The friction pads of a racing clutch disc need a common support that takes their torque to the disc's centre. Heights are from the support's engine-side face.

- Six pads on each side, in pairs back to back every 60°: radius 70 to 100, 36° wide, each pair held by four 3 mm rivets at radius 78 and 92, 10° either side of its centreline.
- Six pins at radius 56, midway between the pads. Their 6 mm tails pass through, and their 9 mm shoulders clamp the support onto a flat plate of radius 65.
- Six coil springs, 22.5 mm across and 26 long, lie tangentially on radius 41 in line with the pads, axes at 5.7 mm. They must not touch the support.
- A spring washer 56 mm across sits at the centre.
- Hub flange above, from 3.4 mm, out to radius 58.
- Torque up to 400 N m, at up to 8,500 rpm.
- Yearly need: 3,000.

Each pin takes 400 / (6 x 0.056) = 1.19 kN. In a sheet 1.2 mm thick, a 6 mm tail then bears with 165 MPa. Hard spring-steel strip carries that easily, and the thin sheet keeps the disc light and leaves 2.2 mm below the hub flange.

The shape is flat, so it can be laser cut from strip that is already hardened. There is no die to pay for at 3,000 a year, and no heat treatment to warp it.

Six paddles, 38° wide, back the pads with a degree to spare at each side. Their roots have 5 mm radii, because a sharp corner there would start cracks. The gaps between them let air and dust through.

Inside, a 92 mm bore clears the centre washer. It runs into six windows, 26.5 by 28.5 mm, which leave 1.25 mm at each end of a spring, so the carrier never pushes on the coils.

CAD program (CadQuery, mm):

```python
"""Carrier."""

from math import cos, radians, sin
import cadquery as cq

DISC_R, PADDLES = 100, 6
PAD_R0 = 70
PAD_CORNER = 4
PAD_RIVET_RADII = (78, 92)
PAD_RIVET_ANGLE = 10
PAD_HOLE = 3.2
CARRIER_T, CARRIER_BORE_R, PADDLE_ANGLE, PADDLE_ROOT_R = 1.2, 46, 38, 5
SPRINGS = 6
SPRING_R = 41
SPRING_L = 26
DAMPER_R = 65
PLATE_WINDOW = 26.5
WINDOW_R = 2.5
PIN_R = 56
PIN_HOLE = 6.1
PIN_ANGLE = 180 / SPRINGS


def polar(r, angle):
    return r * cos(radians(angle)), r * sin(radians(angle))


def pad_rivet_points():
    return [
        polar(r, i * 360 / PADDLES + side * PAD_RIVET_ANGLE)
        for i in range(PADDLES)
        for r in PAD_RIVET_RADII
        for side in (-1, 1)
    ]


def from_axis(edge):
    center = edge.Center()
    return (center.x**2 + center.y**2) ** 0.5


paddle = (
    cq.Workplane("XY")
    .moveTo(*polar(SPRING_R, -PADDLE_ANGLE / 2))
    .lineTo(*polar(DISC_R, -PADDLE_ANGLE / 2))
    .threePointArc((DISC_R, 0), polar(DISC_R, PADDLE_ANGLE / 2))
    .lineTo(*polar(SPRING_R, PADDLE_ANGLE / 2))
    .close()
    .extrude(CARRIER_T)
)

window = (
    cq.Workplane("XY")
    .center(SPRING_R, 0)
    .rect(PLATE_WINDOW, SPRING_L + WINDOW_R)
    .extrude(CARRIER_T)
    .edges("|Z")
    .fillet(WINDOW_R)
)

carrier = cq.Workplane("XY").circle(DAMPER_R).extrude(CARRIER_T)
for i in range(PADDLES):
    carrier = carrier.union(paddle.rotate((0, 0, 0), (0, 0, 1), i * 360 / PADDLES))

carrier = carrier.edges("|Z").filter(lambda e: from_axis(e) < PAD_R0).fillet(PADDLE_ROOT_R)
carrier = carrier.edges("|Z").filter(lambda e: from_axis(e) > PAD_R0).fillet(PAD_CORNER)

carrier = carrier.cut(cq.Workplane("XY").circle(CARRIER_BORE_R).extrude(CARRIER_T))
for i in range(SPRINGS):
    carrier = carrier.cut(window.rotate((0, 0, 0), (0, 0, 1), i * 360 / SPRINGS))

pin_holes = (
    cq.Workplane("XY")
    .polarArray(PIN_R, PIN_ANGLE, 360, SPRINGS)
    .circle(PIN_HOLE / 2)
    .extrude(CARRIER_T)
)
rivet_holes = (
    cq.Workplane("XY")
    .pushPoints(pad_rivet_points())
    .circle(PAD_HOLE / 2)
    .extrude(CARRIER_T)
)

result = carrier.cut(pin_holes).cut(rivet_holes)
```
